After a fuse has been filled with quartz sand, grains 0.1 to 0.5 mm, its filling hole has to be shut for good. Only the outside can be reached.

The hole is 7 mm in diameter, through a 2 mm aluminium plate. From its centre, outside, a raised panel begins 5.1 mm away, and nothing may stand more than 4 mm above the plate. Inside, a copper part begins 6 mm away and a ceramic wall 5 mm away.

When the fuse operates, gas pushes outward with about 0.1 MPa, or 4 N on the hole. The closure must not shake loose in transport or during 20 years in a switchboard. It need not be gas-tight. 60,000 a year.

With access from one side only, the plug has to grip behind the plate by being shaped in place. A flanged cup of 0.4 mm brass C260 does this: the alloy draws well and can still be swaged.

The cup is 6.7 mm across, so it drops into the 7 mm hole. The remaining 0.15 mm a side could pass the finest grains, but the 9.5 mm flange covers it and stays clear of the panel. It stands only 0.4 mm above the plate.

A tool inside the cup then swages out a bead to 7.8 mm, right behind the plate. It overlaps the hole by 0.4 mm all round and clamps the plate against the flange, far more than 4 N needs. The cup is drawn 0.7 mm too deep to supply metal for the bead. Its bottom corner is rounded, 0.8 mm inside, for the draw.

The part in CadQuery (millimetres):

```python
"""Fill plug. Drawn cup; its flange seats on the plate, and a bead is then swaged out behind it."""

from math import sqrt
import cadquery as cq

PLATE_T = 2
FILL_D = 7
PLUG_D, PLUG_T, PLUG_H, PLUG_R, FLANGE_D, FLANGE_R = 6.7, 0.4, 4.8, 0.8, 9.5, 0.3
BEAD_R, BEAD_H, BEAD_STOCK = 0.9, 0.4, 0.7
beaded = True

depth = PLUG_H if beaded else PLUG_H + BEAD_STOCK
bead_z = PLUG_H - PLATE_T - sqrt(BEAD_H * (2 * BEAD_R - BEAD_H))


def cup(wall):
    """Solid bounded by the cup's surface, set in by wall, from the floor up to the flange."""
    radius, rim, floor = PLUG_D / 2 - wall, PLUG_H + wall, PLUG_H + wall - depth
    floor_r, rim_r = PLUG_R + PLUG_T - wall, FLANGE_R + wall
    body = (
        cq.Workplane("XZ")
        .moveTo(0, floor)
        .lineTo(radius - floor_r, floor)
        .tangentArcPoint((radius, floor + floor_r), relative=False)
        .lineTo(radius, rim - rim_r)
        .tangentArcPoint((radius + rim_r, rim), relative=False)
        .lineTo(0, rim)
        .close()
        .revolve(360, (0, 0, 0), (0, 1, 0))
    )
    if beaded:
        bead = (
            cq.Workplane("XZ")
            .moveTo(FILL_D / 2 + BEAD_H - BEAD_R, bead_z)
            .circle(BEAD_R - wall)
            .revolve(360, (0, 0, 0), (0, 1, 0))
        )
        body = body.union(bead)
    return body


flange = cq.Workplane("XY").workplane(offset=PLUG_H).circle(FLANGE_D / 2).extrude(PLUG_T)
plug = cup(0).union(flange).cut(cup(PLUG_T))

result = plug
```
